- A service door's lock turns this cam a quarter turn. It must hook behind a fixed bar and draw the door in by at least 2 mm against its seal.
- Datum: the lock axis and the shaft's shoulder plane.
- Shaft end: an 8 x 8 mm square, 5 mm long behind the shoulder of the 12 mm round shaft, with an M5 thread for a screw and a 15 mm washer.
- Bar: its rear face lies 0.2 mm in front of the shoulder plane. Its top edge is 16 mm below the axis, and a ledge lies 47 mm below.
- Unlocked, the arm points right, seen from outside, and the cam must pass over the bar. Locking turns it clockwise until the arm points down.
- Load: 300 N pull on the door.
- 100 a year, used by hand at each restocking.

This is a flat hook with a wedge on it: laser-cut from 5 mm S235, the wedge ground afterwards, then zinc-plated. The 5 mm matches the length of the square, whose hole is 8.2 mm.

The arm reaches 30 mm from the axis. Locked, it overlaps the bar by 14 mm and stays 17 mm above the ledge. The other sides reach only 13 mm, so the unlocked cam clears the bar's edge by 3 mm.

The leading edge is ground down to 2.5 mm. From there the face rises at 8° over about 18 mm of the 26 mm width, which draws the door in by 2.5 mm. The last 8 mm are flat, and the bar rests there when locked, so a pull on the door does not drive the cam back.

The weakest section runs through the square hole. With 300 N acting 23 mm from the axis, the moment is 6.9 N m on about 74 mm³, or 93 MPa. Where the ramp ends, it is 4.8 N m on about 66 mm³, or 73 MPa. S235 yields at 235 MPa.

The ramp ends 7 mm below the axis, which leaves the hub its full 5 mm, and the shaft's shoulder, 6 mm in radius, bears all round the square. With a ramp across the hub as well, the shoulder would bear only on a strip about 1.2 mm wide on the trailing side and stand up to 1.5 mm clear on the leading side, so the cam could rock on its square. The bar never reaches the hub: the corner where the ramp ends lies 14.8 mm from the axis, and passes the bar's edge with 1.2 mm to spare.

CAD program (CadQuery, mm):

```python
"""Lock cam. Its long ramp draws the door in behind the lock bar.

The origin lies on the lock axis at the cam's rear face, 5 mm behind the shaft's shoulder plane.
z points out of the cabinet; the arm points to -y, which is down when locked.
"""

import math
import cadquery as cq

CAM_T = 5
CAM_W, CAM_EDGE, CAM_RAMP = 26, 2.5, 8  # its leading edge rises at this angle
CAM_HUB = 7  # the ramp ends this far below the axis, so that the shaft's shoulder bears all round

a = CAM_W / 2
part = (
    cq.Workplane("XY", origin=(0, -30, 0))
    .box(CAM_W, 30 + a, CAM_T, centered=(True, False, False))
    .edges("|Z")
    .fillet(12)
)
ramp = (
    cq.Workplane("XZ", origin=(0, -CAM_HUB, 0))
    .polyline([(-a, CAM_EDGE), (a, CAM_EDGE + CAM_W * math.tan(math.radians(CAM_RAMP))), (-a, 2 * CAM_T)])
    .close()
    .extrude(31 - CAM_HUB)
)
square = cq.Workplane("XY").rect(8.2, 8.2).extrude(CAM_T)

result = part.cut(ramp).cut(square)
```
